We need the middle housing of a servo motor, 12,000 a year. It holds the wound stator, carries its heat to still air, and joins the two end castings.

Measure from the front joint face; the rear joint face is at 125 mm. The steel stator stack is 106 +0.08/−0.025 mm across and lies from 19.5 to 119.5 mm. It must not turn under 27.1 Nm with the case at 125 °C.

The front casting is 114 mm square, with a spigot for a 104 mm bore and eight M4 screws at (±52, ±30.5) and (±30.5, ±52). The rear one has a spigot for a 106.2 mm bore and four M4 screws at (±52, 30.5) and (±30.5, −52). Both spigots are 4.5 mm long and carry O-rings. The screws enter up to 11.5 mm. A 3 mm dowel stands in each face, at (15, −53.5) in front and (21, −53.3) behind.

Four M8 bolts on a 130 mm circle, with 13 mm heads, must pass along the corners.

The section can stay constant over the whole length, so this is a 6063-T6 extrusion, sawn and bored. It matches the 114 mm flange. Its corners are cut back to 8.4 mm from each bolt axis, which clears a 13 mm head by 1.9 mm.

A shrink fit holds the stator. The seat is bored to 105.82 JS7, for 0.14 to 0.28 mm of interference. At 125 °C aluminium outgrows steel by about 0.12 mm here, so even the loosest pair still grips. The thinnest wall on the seat is 3.7 mm, at the corners, and the tightest pair takes it past yield: 0.28 mm on 106 mm makes about 180 MPa in a ring of even wall, and more in these corners, against 170 MPa for 6063-T6. They stretch slightly for good. The wall averages about 6 mm, so with the corners at yield the ring still springs back by 170 × 3.7/6 / 69,000 × 106 = 0.16 mm. That is more than the 0.12 mm lost at 125 °C, so this pair grips too.

The 104 mm front bore leaves a step at 19.5 mm that stops the stack. A relief behind the step keeps the corner clear. The 106.2 mm rear register is 5 mm long and is turned after shrinking, because the fit widens that end. The M4 threads are 13 mm deep, enough for every screw.

CAD program (CadQuery, mm):

```python
"""Housing."""

import math
import cadquery as cq

FRAME = 114
FLANGE_T = 12
HALF = FRAME / 2
LEAD_IN = 0.5
SHRINK_FIT = 0.18  # the housing goes on at 200 C; within the bands of its seat and of the sheets it still grips with the case at 125 C
PITCH = {3: 0.5, 4: 0.7, 5: 0.8, 8: 1.25}
DRILL_POINT = 140
DOWEL_IN = 5
DOWEL_SEAT_D = 2.98
HOUSING_L, ARM, CORNER_RELIEF = 125, 36, 44
GROOVE = [(HALF, 12.5, 6), (54, 20.5, 0.6), (HALF, 25.5, 0.6)]
FRONT_BORE, STATOR_D, RELIEF, RELIEF_L = 104, 106, 0.45, 3
REAR_BORE, REGISTER_L = 106.2, 5  # turned once the stator is in, as the shrink fit widens this end
TIE_OUT = 52
TIE_ALONG = 30.5
TIE_THREAD, TIE_DRILL = 13, 15.5
FRONT_TIES = [(i * a, k * b) for a, b in ((TIE_OUT, TIE_ALONG), (TIE_ALONG, TIE_OUT)) for i in (1, -1) for k in (1, -1)]
REAR_TIES = [(i * a, b) for a, b in ((TIE_OUT, TIE_ALONG), (TIE_ALONG, -TIE_OUT)) for i in (1, -1)]
FRONT_DOWEL, REAR_DOWEL = (15, -53.5), (21, -53.3)
STACK_AT = 31.5


def lean(length, angle):
    return length * math.tan(math.radians(angle))


def both_sides(corners):
    """The corners of the +x side, and their mirror images."""
    return [*corners, *((-c[0], *c[1:]) for c in reversed(corners))]


def prism(corners, length):
    """A bar along z through corners (x, y, radius)."""
    body = cq.Workplane("XY").polyline([c[:2] for c in corners]).close().extrude(length)
    for radius in sorted({c[2] for c in corners}):
        spots = [c[:2] for c in corners if c[2] == radius]
        body = (
            body.edges("|Z")
            .filter(lambda e: any(math.dist((e.Center().x, e.Center().y), spot) < 1e-4 for spot in spots))
            .fillet(radius)
        )
    return body


def turned(corners):
    """Half a section (radius, z), revolved about z."""
    return cq.Workplane("XZ").polyline(corners).close().revolve(360, (0, 0, 0), (0, 1, 0))


def drilled(d, depth, thread=0, thread_depth=0):
    """The room that a drill of d, and a tap after it, take below z = 0."""
    wall = [(thread / 2, 0), (thread / 2, -thread_depth), (d / 2, -thread_depth)] if thread else [(d / 2, 0)]
    return turned([(0, 0), *wall, (d / 2, -depth), (0, -depth - lean(d / 2, 90 - DRILL_POINT / 2))])


def tap_drill(thread):
    return round(thread - PITCH[thread] + 0.01, 1)


def tapped(thread, thread_depth, depth):
    return drilled(tap_drill(thread), depth, thread, thread_depth)


def housing_corners(groove=GROOVE):
    """The outside of the extrusion: grooved sides, plain top and bottom, corners relieved for the mounting bolts."""
    quarter = [*groove, (HALF, ARM, 1), (CORNER_RELIEF, ARM, 5), (ARM, CORNER_RELIEF, 5), (ARM, HALF, 3.5)]
    return both_sides([*((x, -y, r) for x, y, r in reversed(quarter)), *quarter])


def housing_bore():
    """The turned wall (radius, z), from the front face; the stator stops on its step."""
    front, seat, rear, step, register = FRONT_BORE / 2, (STATOR_D - SHRINK_FIT) / 2, REAR_BORE / 2, STACK_AT - FLANGE_T, HOUSING_L - REGISTER_L
    return [(front + LEAD_IN, 0), (front, LEAD_IN), (front, step), (seat + RELIEF, step), (seat + RELIEF, step + 1), (seat, step + RELIEF_L), (seat, register),
            (rear, register), (rear, HOUSING_L - LEAD_IN), (rear + LEAD_IN, HOUSING_L)]


housing = prism(housing_corners(), HOUSING_L).cut(turned([(0, 0), *housing_bore(), (0, HOUSING_L)]))
for ties, dowel, z, flip in ((FRONT_TIES, FRONT_DOWEL, 0, 180), (REAR_TIES, REAR_DOWEL, HOUSING_L, 0)):
    tie_hole = tapped(4, TIE_THREAD, TIE_DRILL).rotate((0, 0, 0), (1, 0, 0), flip)
    for x, y in ties:
        housing = housing.cut(tie_hole.translate((x, y, z)))
    dowel_hole = drilled(DOWEL_SEAT_D, DOWEL_IN + 1).rotate((0, 0, 0), (1, 0, 0), flip)
    housing = housing.cut(dowel_hole.translate((*dowel, z)))

result = housing
```
